- Keeps water that is spilt on a coater's deck from running under a cover panel into the electrics behind it.
- Datum: top face of the steel cross rail under the panel, at its deck-side edge, middle of its length; x away from the deck, z up.
- The rail is 38 wide with 3 mm corner radii.
- Steel posts stand at both ends, their faces 262 to either side of the middle.
- The deck's top is at z 12.7; its edge stops 0.5 short of the rail. Below this gap, mains sockets for heaters stand on the wall under the rail.
- The panel's lower edge is at z 15.7 and is folded back to x 14.
- At each post a panel tab, 20 long, fills x 1.2 to 6 from z 14.2 upward.
- Cable clips on the rail begin at x 22.
- No load but splashes.
- 40 a year.

A 3 mm slot is left between the deck's top and the panel above it, and mains wiring lies behind. A plain upright strip is enough to dam it, with sealant between it and the deck.

The strip is 524 mm long, so it reaches from post to post and leaves no way round its ends. It is 14.2 mm high. That puts its top edge 1.5 mm above the deck, so a shallow puddle can't cross it, and it still passes under the two panel tabs. The panel itself hangs another 1.5 mm higher and can be taken off without touching the sill.

The sill alone doesn't keep the puddle on the deck: its face is 3.5 mm from the deck's edge, and water would run down between them, past the rail and onto the mains sockets below. So once the deck is screwed down, and before the panel is hung, this 3.5 mm gap is filled with silicone sealant from post to post, up to the deck's top. The bead goes on past both posts, as the deck's edge stands 0.5 mm off them too. To lift the deck, the sealant has to be cut, and it is renewed afterwards.

It is laser cut from 4.76 mm S235, the same steel as the posts and rail, so it can be welded to them and powder coated with the frame. It needs no folds or holes.

The part in FreeCAD (millimetres):

```python
"""Deck sill. Dams the slot under the cover panel, so that water spilt on the deck stays out of the electrics behind it.

Here x runs along the rail, y up and z toward the deck. The origin is at the foot of the sill's deck-side face,
3 mm in from the rail's deck-side edge, where the rail's corner radius ends.
"""

import FreeCAD as App
import Part
from FreeCAD import Vector

DEPTH = 600
TUBE = 38
TAB_T = 4.76
DECK_T = 12.7
SIDE_OPEN = DEPTH - 2 * TUBE
GAP = 1.5

# Silicone sealant fills the 3.5 mm between its face and the deck's edge once the deck is screwed down
sill = Part.makeBox(SIDE_OPEN, DECK_T + GAP, TAB_T, Vector(-SIDE_OPEN / 2, 0, -TAB_T))

result = sill
Part.show(result)
```
